The controller of a leg trainer needs the angle of its main cross shaft, which swings through 125 degrees, and this wheel passes that angle on to a potentiometer with 300 degrees of track. The potentiometer's pinion has 20 teeth of module 1, 5 mm wide, on an axis 29 mm from the shaft's. The shaft is 20 mm in diameter with two flats 15 mm apart. From where the flats begin, the pinion's teeth lie between 0.4 and 5.4 mm, a bearing sleeve ends 0.1 mm behind, and the hub of the next part starts at 15.4 mm. The wheel goes on over the shaft's end, a 15 mm square with its corners at 19.6 mm. It carries only the potentiometer's friction, but it must never slip, since a wrong angle misleads the drive. It runs dry in a closed base. Yearly need: 1,500.

A centre distance of 29 mm with a 20-tooth, module 1 pinion gives 38 teeth. The ratio of 1.9 turns 125 degrees into 237, which uses most of the track and leaves a margin at both ends.

The load is tiny and there is no oil, so acetal suits: turned from rod, hobbed, and running quietly against the pinion. The teeth are thinned by 0.05 mm for backlash.

A set screw alone could slip on the shaft. I broach a socket 15.05 × 20.05 mm, so the shaft's two flats turn the wheel and the M3 screw only holds it endwise. The socket also passes over the shaft's square end. Beside the 5 mm of teeth stands a 32 mm hub, 13 mm long overall, which fits in front of the next part. It gives the screw 8.5 mm of plastic to hold in.

The part in FreeCAD (millimetres):

```python
"""Sensor gear. The shaft's flats drive it; its set screw only holds it endwise.

z = 0 is the teeth's face toward the bearing sleeve, 0.4 mm out from where the flats begin; z runs toward the shaft's end.
"""

import math
import FreeCAD as App
import Part
from FreeCAD import Vector

SHAFT_D = 20
SHAFT_SQUARE = 15
MODULE = 1
GEAR_TEETH = 38
GEAR_W = 5
BACKLASH = 0.05
GEAR_HUB = (32, 13, SHAFT_SQUARE, 3)
GEAR_SOCKET = (SHAFT_SQUARE + 0.05, SHAFT_D + 0.05)
SIDES = (-1, 1)


def polar(r, angle):
    return Vector(r * math.cos(math.radians(angle)), r * math.sin(math.radians(angle)), 0)


def joined(arcs):
    """The face inside a chain of arcs (start, middle, end) and the lines between them; a sharp corner has no middle."""
    edges = []
    for (start, middle, end), following in zip(arcs, arcs[1:] + arcs[:1]):
        if middle is not None:
            edges.append(Part.Arc(start, middle, end).toShape())
        if end.distanceToPoint(following[0]) > 1e-6:
            edges.append(Part.LineSegment(end, following[0]).toShape())
    return Part.Face(Part.Wire(edges))


def gear_outline(teeth):
    """20 degree involute teeth, one centred on +x."""
    pitch = MODULE * teeth / 2
    base, root, tip = pitch * math.cos(math.radians(20)), pitch - 1.25 * MODULE, pitch + MODULE
    involute = lambda r: math.degrees(math.tan(a := math.acos(min(base / r, 1))) - a)
    half = lambda r: math.degrees((math.pi * MODULE - 2 * BACKLASH) / (4 * pitch)) + involute(pitch) - involute(r)
    radii, arcs = (max(base, root), (max(base, root) + tip) / 2, tip), []
    for at in (360 * k / teeth for k in range(teeth)):
        feet = [polar(root, at + s * half(root)) for s in SIDES]
        arcs += [(feet[0], None, feet[0]), tuple(polar(r, at - half(r)) for r in radii),
                 tuple(polar(r, at + half(r)) for r in radii[::-1]), (feet[1], None, feet[1])]
    return joined(arcs)


def sensor_wheel(teeth, d, length, bore, screw):
    """Teeth from z = 0; then the hub, with a set screw toward +x."""
    wheel = gear_outline(teeth).extrude(Vector(0, 0, GEAR_W))
    wheel = wheel.fuse(Part.makeCylinder(d / 2, length)).removeSplitter()
    wheel = wheel.cut(Part.makeCylinder(bore / 2, length))
    return wheel.cut(Part.makeCylinder(screw / 2, d, Vector(0, 0, (GEAR_W + length) / 2), Vector(1, 0, 0)))


wheel = sensor_wheel(GEAR_TEETH, *GEAR_HUB)
socket = Part.makeBox(*GEAR_SOCKET, GEAR_HUB[1], Vector(-GEAR_SOCKET[0] / 2, -GEAR_SOCKET[1] / 2, 0))

result = wheel.cut(socket).removeSplitter()
Part.show(result)
```
